A robot's boom rocks on a fixed shaft through taper roller bearings, 30210, and this part closes one bearing's outer end. The bearing's 90 mm outer ring sits in an aluminium block, with its end face 8.25 mm below the block's face. The shaft and the inner ring stay 10 mm below that face. A spacer behind the inner ring is faced at assembly to set the bearing's preload. The block's end is round, 130 mm across, with four M6 threads on a 110 mm circle. The part must hold the outer ring against 4.1 kN of outward thrust, which comes when the boom is braked, and keep grease in and dirt out. Nothing limits it outward except passing cables, which must not snag. One of its screws also holds the end of an earth strap that bridges the bearings. Annual need: two.

The cap has to push on the bearing's outer ring and nothing else. I turn it from 6061-T6 as a 130 mm flange, 6 mm thick, with a ring-shaped spigot 8.25 mm long. The spigot just reaches the bearing when the flange seats.

It is 89.94 mm outside, to enter the block's bore, and has a 5 mm wall. Under 4.1 kN it sees about 3 MPa. The hollow inside it leaves the inner ring and the shaft's end free and holds some grease.

Four M6 screws share the thrust at about 1 kN each. Three are countersunk. Their heads lie flush and the rim has a 2 mm radius, so cables slide over it. The closed face needs no seal of its own.

The fourth hole is for the earth strap, whose flat lug can't be clamped under a flush countersunk head. I leave this hole plain, 6.6 mm right through, for an M6x16 button-head screw with the lug under it. Head and lug stand about 5 mm proud there, so the lug must point straight out over the nearest rim and the strap turn down close against the block, which leaves no loop for a passing cable to catch.

The part in CadQuery (millimetres):

```python
"""Pivot cap. With sensor=True it is the cap at the shaft's other end, which carries an encoder; this part is made with False."""

from math import cos, radians, sin
import cadquery as cq

TAPERS = {"30220": (100, 180, 37, 34, 29), "30210": (50, 90, 21.75, 20, 17), "32004": (20, 42, 15, 15, 12)}  # bore, outside, width, cone, cup
PIVOT_BLOCK_X = (90, 125)
PIVOT_BLOCK_R = 65
PIVOT_BEARING_X = 95
PIVOT_CAP_BOLTS = 110


def polar(r, angle):
    return r * cos(radians(angle)), r * sin(radians(angle))


def circle(d, count, start=0):
    """Points on a bolt circle."""
    return [polar(d / 2, start + 360 * k / count) for k in range(count)]


def make_pivot_cap():
    r, reach = TAPERS["30210"][1] / 2 - 0.03, PIVOT_BEARING_X + TAPERS["30210"][2] - PIVOT_BLOCK_X[1]
    high = 6
    lead = 0.5

    spigot = (
        cq.Workplane("XY")
        .circle(r)
        .circle(r - 5)
        .extrude(reach)
        .faces("<Z")
        .edges()
        .chamfer(lead)
    )
    cap = (
        cq.Workplane("XY")
        .circle(PIVOT_BLOCK_R)
        .extrude(high)
        .faces(">Z")
        .edges()
        .fillet(2)
        .faces("<Z")
        .edges()
        .chamfer(lead)
        .union(spigot)
    )

    screws = circle(PIVOT_CAP_BOLTS, 4, 45)
    plain = screws.pop(1)
    return (
        cap.faces(">Z")
        .workplane(origin=(0, 0, 0))
        .pushPoints([plain])
        .hole(6.6)  # plain, for the button-head screw that clamps the earth strap's lug
        .faces(">Z")
        .workplane(origin=(0, 0, 0))
        .pushPoints(screws)
        .cskHole(6.6, 2.24 * 6, 90)
    )


result = make_pivot_cap()
```
